Bottom pan for a syringe pump, 300 a year. It closes the shell from below, carries the feet and comes off for service.

Datum: the shell's bottom front edge at mid-width, y back, z up. The shell is 193.9 wide inside. Its front flange is 16 deep with its top at z 1.9, and has M3 clearance holes at (±60, 10.5). Outward of x ±76 it is cut back to y 11, to clear the front feet. The back wall's inner face is at y 214.1, with M3 holes at x ±45, z 12. Four rubber feet, 15 across with M3 screws, go at (±88, 21) and (±88, 195).

Sprung clamp posts come down to z 5.0 at (82, 76) and (82, 204). Users pull up on those clamps with as much as 19 N, and the pump should stay on the bench. Everything else weighs 2.2 kg; the limit for the whole is 3.5 kg.

The pan is the one place where weight helps. In 1.9 mm DC01 steel it weighs about 0.7 kg, against 0.24 kg in aluminium, and the pump reaches 2.9 kg, inside the limit.

That weight alone does not keep the pump down at the full pull. Its centre of mass lies about 125 mm back, so about the front feet it holds with 28.4 N × 104 mm = 2950 N mm, while 19 N on the rear clamp lifts with 19 × 183 = 3480 N mm: the back rises from about 16 N. So before the pump is made, its instructions must have the user press down with the other hand, with at least 10 N, on the block that carries the clamps, midway between them. That adds 10 × 119 = 1190 N mm, which makes 4140 against the 3480. The front clamp lifts with 19 × 119 = 2260 N mm about the rear feet, and meets 28.4 × 70 + 10 × 55 = 2540. About the left feet either clamp lifts with 19 × 170 = 3230 N mm, and meets at least 28.4 × 88 + 10 × 170 = 4200.

Ballast in the pan would take about 0.5 kg of the 0.6 kg left under the limit just to break even: without the hand, the rear clamp's sum is 530 N mm short and the front one's 270, and 800 N mm over the 174 mm between the feet is 4.6 N.

The floor lies on the front flange, from z 1.9 to 3.8, so the posts clear it by 1.2 mm. Its front edge at y 5 hooks over the flange, and the pan then swings up into place. At 191.9 mm wide it has 1 mm free on each side.

It is laser cut and bent. Flanges 15 mm high stiffen both sides, and the one at the back meets the wall's two screws. They stop short of the corners, with relief slots at their ends, so no two bends meet. All eight screws get 4.2 mm holes for pressed-in nuts, because 1.9 mm of sheet holds too few turns of an M3 thread.

CAD program (CadQuery, mm):

```python
"""Base. Its z 0 is the underside of the floor, 1.9 above the brief's datum; x and y are the brief's."""

import cadquery as cq

CASE_W = 200
CASE_D = 216
SHEET, BEND_R = 1.9, 1.9
CHEEK_T = 3.04
OUTER_R = BEND_R + SHEET
INNER_W = CASE_W - 2 * CHEEK_T
CLINCH_HOLE = 4.2
CORNER_R = 2
BACK_SCREWS = [(-45, 12), (45, 12)]
FOOT_IN = 21
FEET = [(x, y) for y in (FOOT_IN, CASE_D - FOOT_IN) for x in (-88, 88)]
FRONT_SCREWS = [(-60, 10.5), (60, 10.5)]
BASE_W, BASE_FRONT, BASE_BACK, BASE_FLANGE, BASE_NOTCH = INNER_W - 2, 5, CASE_D - SHEET, 15, 2
BASE_SIDE, BASE_BACK_W = (32, CASE_D - 32), 176  # where the side flanges run, and the back flange's width

start, end = BASE_SIDE
notch_length = 2 * OUTER_R + 2 * BASE_NOTCH

# the flat sheet, cut away and notched where the flanges bend up
plate = (
    cq.Workplane("XY")
    .moveTo(0, (BASE_FRONT + BASE_BACK) / 2)
    .rect(BASE_W, BASE_BACK - BASE_FRONT)
    .extrude(SHEET)
    .edges("|Z")
    .fillet(CORNER_R)
    .pushPoints([(x, (start + end) / 2) for x in (-BASE_W / 2, BASE_W / 2)])
    .rect(2 * OUTER_R, end - start)
    .cutBlind(SHEET)
    .pushPoints([(0, BASE_BACK)])
    .rect(BASE_BACK_W, 2 * OUTER_R)
    .cutBlind(SHEET)
    .pushPoints([(x, y) for x in (-BASE_W / 2, BASE_W / 2) for y in (start - BASE_NOTCH / 2, end + BASE_NOTCH / 2)])
    .slot2D(notch_length, BASE_NOTCH)
    .cutBlind(SHEET)
    .pushPoints([(side * (BASE_BACK_W + BASE_NOTCH) / 2, BASE_BACK) for side in (-1, 1)])
    .slot2D(notch_length, BASE_NOTCH, 90)
    .cutBlind(SHEET)
)

# the side flanges, with the sheet between them
half = BASE_W / 2
sides = (
    cq.Workplane("XZ", origin=(0, start, 0))
    .moveTo(-half, BASE_FLANGE)
    .lineTo(-half, OUTER_R)
    .tangentArcPoint((-half + OUTER_R, 0), relative=False)
    .lineTo(half - OUTER_R, 0)
    .tangentArcPoint((half, OUTER_R), relative=False)
    .lineTo(half, BASE_FLANGE)
    .lineTo(half - SHEET, BASE_FLANGE)
    .lineTo(half - SHEET, OUTER_R)
    .tangentArcPoint((half - OUTER_R, SHEET), relative=False)
    .lineTo(-half + OUTER_R, SHEET)
    .tangentArcPoint((-half + SHEET, OUTER_R), relative=False)
    .lineTo(-half + SHEET, BASE_FLANGE)
    .close()
    .extrude(-(end - start))
)

# the back flange
back = (
    cq.Workplane("YZ")
    .moveTo(BASE_BACK - 2 * OUTER_R, 0)
    .lineTo(BASE_BACK - OUTER_R, 0)
    .tangentArcPoint((BASE_BACK, OUTER_R), relative=False)
    .lineTo(BASE_BACK, BASE_FLANGE)
    .lineTo(BASE_BACK - SHEET, BASE_FLANGE)
    .lineTo(BASE_BACK - SHEET, OUTER_R)
    .tangentArcPoint((BASE_BACK - OUTER_R, SHEET), relative=False)
    .lineTo(BASE_BACK - 2 * OUTER_R, SHEET)
    .close()
    .extrude(BASE_BACK_W / 2, both=True)
)

back_holes = (
    cq.Workplane("XZ", origin=(0, BASE_BACK, 0))
    .pushPoints([(x, z - SHEET) for x, z in BACK_SCREWS])
    .circle(CLINCH_HOLE / 2)
    .extrude(SHEET)
)

result = (
    plate.union(sides)
    .union(back)
    .pushPoints(FEET + FRONT_SCREWS)
    .circle(CLINCH_HOLE / 2)
    .cutBlind(SHEET)
    .cut(back_holes)
)
```
